- Holds an intake flap's pivot down in its open saddles, inside the debris tray of a pool robot, and stops the flap when it is 60° open.
- Datum: the flap's pivot axis, at mid width; "ahead" is the way the closed flap points.
- Flap: 136 mm wide, its top face through the pivot axis. Pivot 4 mm across, with ends in saddles between 68.4 and 71.4 mm from the middle.
- The saddle posts end 2.3 mm above the axis.
- Two bosses end at the same height, 78 mm to each side and 3.2 mm behind the axis, with pilot holes for 2.9 mm thread-forming screws.
- Water pushes the flap with less than 1 N; the owner hoses the tray out.
- Always wet, chlorinated or salted.
- Needed: 100,000 a year.

One bar does both jobs. It lies across the posts and leaves 0.3 mm over the 4 mm pivot, so the flap stays free but can't lift out. Its front lower edge is 1.33 mm ahead of the axis and 2.3 mm above it. As 2.3/1.33 is tan 60°, the flap's top face meets that edge at 60°.

The bar is 165 mm long, 9 mm wide and 2.5 mm thick, with a 3.3 mm hole over each boss. Between screws 156 mm apart a flat strip of plastic would be limp. A rib 2 mm wide and 5 mm high along the top makes it about ten times as stiff for little material. The rib ends short of the screw heads.

ASA stands pool water, and the shape comes out of a plain two-plate mould, parted at the flat underside.

The model, in FreeCAD:

```python
"""Flap keeper. Closes a flap's saddles and stops it when open.
The origin is on the underside, midway between the screws: 3.17 mm behind the flap's pivot axis and 2.3 mm above it. +y is ahead, +z up"""

import math

import FreeCAD as App
import Part
from FreeCAD import Vector

WALL, RIB = 2.5, 1.6
DRAFT = 1.0
LEAD_IN = 0.4
SMALL_CLEAR = 3.3
INTAKE_HALF = 65
FLAP_LAP = 3
FLAP_HALF = INTAKE_HALF + FLAP_LAP
KEEPER_SCREW_X = INTAKE_HALF + 13
KEEPER_WIDTH = 9

length = 2 * KEEPER_SCREW_X + KEEPER_WIDTH
plate = Part.makeBox(length, KEEPER_WIDTH, WALL, Vector(-length / 2, -KEEPER_WIDTH / 2, 0))
corners = [e for e in plate.Edges if e.BoundBox.ZLength > WALL / 2]
plate = plate.makeFillet(2, corners)
for x in (-KEEPER_SCREW_X, KEEPER_SCREW_X):
    plate = plate.cut(Part.makeCylinder(SMALL_CLEAR / 2, WALL + 2, Vector(x, 0, -1)))

# The rib: a drafted bar with a half cone at each end
height = 2 * WALL
r_base = (RIB + LEAD_IN) / 2
r_top = r_base - height * math.tan(math.radians(DRAFT))
end_x = FLAP_HALF - r_base
section = Part.makePolygon([
    Vector(-end_x, -r_base, WALL),
    Vector(-end_x, r_base, WALL),
    Vector(-end_x, r_top, WALL + height),
    Vector(-end_x, -r_top, WALL + height),
    Vector(-end_x, -r_base, WALL),
])
bar = Part.Face(section).extrude(Vector(2 * end_x, 0, 0))
ends = []
for x, turn in ((-end_x, 90), (end_x, -90)):
    base = Vector(x, 0, WALL)
    half_cone = Part.makeCone(r_base, r_top, height, base, Vector(0, 0, 1), 180)
    ends.append(half_cone.rotated(base, Vector(0, 0, 1), turn))
rib = bar.multiFuse(ends).removeSplitter()

result = plate.fuse(rib).removeSplitter()
Part.show(result)
```
